Needed: a tyre for an indoor robot car of up to 1.4 kg with four driven wheels.

- Rolling diameter 80 mm, which the gearing assumes.
- The rim is rigid plastic, 30.5 mm between its outer faces. At each face it has a lip of 31 mm radius, 1.6 mm thick. Inboard of that is a seat of 27.6 mm radius, which meets the lip in a 0.8 mm round and ends 3.8 mm from the face at a bead of 29 mm radius.
- The tyre stands no more than 1 mm proud of the rim's faces.
- No glue; it must stay on while the wheel pushes until it slips, at about 0.1 N m.
- Load 3.4 N at rest, 7 N at worst; up to 187 rpm.
- Grip on wood, lino and short carpet, and a car-like look.
- 40,000 a year.

A solid ring would be stiff under only 3.4 N and heavy, so the tyre is hollow; the cavity saves about 40 cm³ of rubber. Natural rubber grips smooth floors and stretches enough to be peeled off a loose core in the mould and later pulled over the rim.

The rim's seat leaves 2.2 mm between lip and bead, and each sidewall is exactly that thick at its foot. The bore radius is 27 mm, so the tyre is stretched 2% on the seat and grips it. A recess takes the lip with 0.3 mm of room round it, which brings tyre and rim flush at 30.5 mm. On both sides the edge between bore and recess is rounded by 1 mm. A square edge would overlap the 0.8 mm round under the lip by 0.3 mm at the corner, and the foot couldn't lie flat on the seat; with the round, 1.2 mm of its width does.

The tread is 1.4 mm deep with 2.2 mm of rubber below it at the middle. It has a centre rib, two rows of chevrons and two rows of shoulder blocks, repeated 40 times round. The shoulder grooves run down the sidewall to a radius of 35 mm. The crown is 1.5 mm high.

CAD program (CadQuery, mm):

```python
"""Tyre. A hollow tyre about its middle plane: two rows of shoulder blocks, two of chevrons and a centre rib."""

import cadquery as cq

TYRE_R, TYRE_W, CROWN, SHOULDER_R = 40, 30.5, 1.5, 2.5
TREAD_COUNT, TREAD_DEPTH = 40, 1.4
GROOVE_W, RIB_W, CHEVRON, SIDEWALL_R = 2.3, 1.3, 3, 35
SLANT_ROW, SHOULDER_ROW = (1.9, 7.3), 8.7
TYRE_WALL = 2.2
LIP_R = 31
LIP_T = 1.6
LIP_SEAT = LIP_R + 0.3
TYRE_BORE = 27
FOOT_R = 1  # clears the 0.8 round under the rim's lip


def tyre_section(radius, side, shoulder):
    outline = (
        cq.Workplane("XZ")
        .moveTo(TYRE_BORE, -side)
        .lineTo(radius - CROWN, -side)
        .threePointArc((radius, 0), (radius - CROWN, side))
        .lineTo(TYRE_BORE, side)
        .close()
    )
    section = outline.val().fillet2D(shoulder, outline.vertices(">X").vals())
    return cq.Workplane("XZ").add(section).toPending()


def tyre_hollow():
    """The room between the tyre's walls."""
    return tyre_section(TYRE_R - TREAD_DEPTH - TYRE_WALL, TYRE_W / 2 - LIP_T - TYRE_WALL, SHOULDER_R)


w, (near, far), floor = TYRE_W / 2, SLANT_ROW, TYRE_R - TREAD_DEPTH

# across the tread, for one pitch
a, b, side = near - 0.4, far + 0.4, GROOVE_W / 2
chevron = (
    cq.Workplane("YZ")
    .workplane(offset=floor + 0.1)
    .polyline([(CHEVRON / 2 - side, a), (CHEVRON / 2 + side, a), (side - CHEVRON / 2, b), (-side - CHEVRON / 2, b)])
    .close()
    .extrude(2)
)
shoulder_groove = (
    cq.Workplane("XZ")
    .polyline([(floor - 0.3, SHOULDER_ROW - 0.4), (TYRE_R + 1, SHOULDER_ROW - 0.4), (TYRE_R + 1, w + 1),
               (SIDEWALL_R - 1.5, w + 1), (floor - CROWN + 0.2, w - 1.5)])
    .close()
    .extrude(side, both=True)
)
grooves = chevron.union(shoulder_groove).mirror("XY", union=True)

rings = cq.Workplane("XZ")
for r, start, end in ((floor, RIB_W / 2, near), (floor - 0.5, far, SHOULDER_ROW)):  # round the tread
    rings = rings.moveTo(r, start).rect(TYRE_R + 1 - r, end - start, centered=False)
rings = (
    rings.moveTo(TYRE_BORE, w - LIP_T)
    .rect(LIP_SEAT - TYRE_BORE, LIP_T, centered=False)  # seat of the rim's lip
    .revolve(360, (0, 0), (0, 1))
    .mirror("XY", union=True)
)

tyre = (
    tyre_section(TYRE_R, w, SHOULDER_R)
    .revolve(360, (0, 0), (0, 1))
    .cut(tyre_hollow().revolve(360, (0, 0), (0, 1)))
    .cut(rings)
)
tyre = (
    tyre.edges("%CIRCLE")
    .filter(lambda e: abs(e.radius() - TYRE_BORE) < 0.01 and abs(e.Center().z) > w - LIP_T - 0.01)
    .fillet(FOOT_R)  # between bore and recess
)
tread = (
    cq.Workplane("XY")
    .polarArray(0, 180 / TREAD_COUNT, 360, TREAD_COUNT)
    .eachpoint(lambda loc: grooves.val().moved(loc))
)

result = tyre.cut(tread)
```
